- Guides a three-way servo plug onto its pins, and stops a plug that is turned over before it touches them.
- Datum: front face of the pin header, on the middle pin's axis.
- Pins: three, 0.64 mm square, 2.54 mm pitch, tips 6.3 mm out.
- Plug: with clearance it takes 7.9 x 2.75 mm. Its two lower long edges are chamfered, leaving 0.6 mm corners free.
- The circuit board's top lies 3.6 mm below the axis and can take plugging loads.
- A rubber cuff seals round the part from 5.5 to 7.3 mm out. Unstretched it is 9.3 x 4.6 mm with 0.7 mm corner radii.
- It is fitted from the front before the board goes into the case.
- −10 to 60 °C, repeated plugging, 3,000 a year.

Plugging loads and a keyed shape call for a stiff, insulating plastic: PBT with 30 % glass, injection moulded. A two-plate mould parts at the back face, and the core that forms the mouth also forms the pin holes.

The outside is 9.5 x 4.8 mm, so the cuff is stretched by 0.1 mm a side, and 7.3 mm long, so the cuff has its full 1.8 mm to grip.

The mouth is 7.9 x 2.75 mm. Its two lower corners are filled by 0.6 mm keys that match the plug's chamfers. A plug turned over meets them with its square corners at the entrance, 1 mm before the pin tips.

The 0.8 mm floor has three 0.6 mm square holes. They grip the 0.64 mm pins and hold the part on. Two feet, 0.8 mm wide and 4.5 mm long, stand on the board and take the plug's downward push off the pins.

CAD program (CadQuery, mm):

```python
"""Socket shroud. The rigid, keyed mouth of the socket. z = 0 lies on the header and +z points out of the case."""

import cadquery as cq

LENGTH = 40
SMALL_LEAD = 0.2
BOARD_LEDGE = 5.3
SOCKET_Z = 8.9
SOCKET_PITCH = 2.54
HEADER_Y = -6.9
OPENING_DEPTH = 5.8
MOUTH, MOUTH_KEY = (7.9, 2.75), 0.6  # the keys fill the plug's two chamfers, so a plug that is turned over stops short of the pins
SHROUD, MOUTH_FLOOR, PIN_GRIP, SHROUD_FOOT = (9.5, 4.8, 0.8), 0.8, 0.6, (0.8, 4.5)  # foot: width and length

length = HEADER_Y + LENGTH / 2 - OPENING_DEPTH
shroud = cq.Workplane("XY").rect(*SHROUD[:2]).extrude(length).edges("|Z").fillet(SHROUD[2])

feet = (  # two feet on the power board
    cq.Workplane("XY", origin=(0, BOARD_LEDGE - SOCKET_Z, 0))
    .rarray(2 * SOCKET_PITCH, 1, 2, 1)
    .box(SHROUD_FOOT[0], SOCKET_Z - BOARD_LEDGE, SHROUD_FOOT[1], centered=(True, False, False))
)
shroud = shroud.union(feet)

mouth = cq.Sketch().rect(*MOUTH).vertices("<Y").chamfer(MOUTH_KEY)  # keyed by its two lower corners
shroud = shroud.cut(
    cq.Workplane("XY", origin=(0, 0, MOUTH_FLOOR)).placeSketch(mouth).extrude(length - MOUTH_FLOOR)
)
rim = shroud.faces(">Z").val().innerWires()[0]
shroud = shroud.newObject(rim.Edges()).chamfer(SMALL_LEAD)

pins = cq.Workplane("XY").rarray(SOCKET_PITCH, 1, 3, 1).rect(PIN_GRIP, PIN_GRIP).extrude(length)
result = shroud.cut(pins)
```
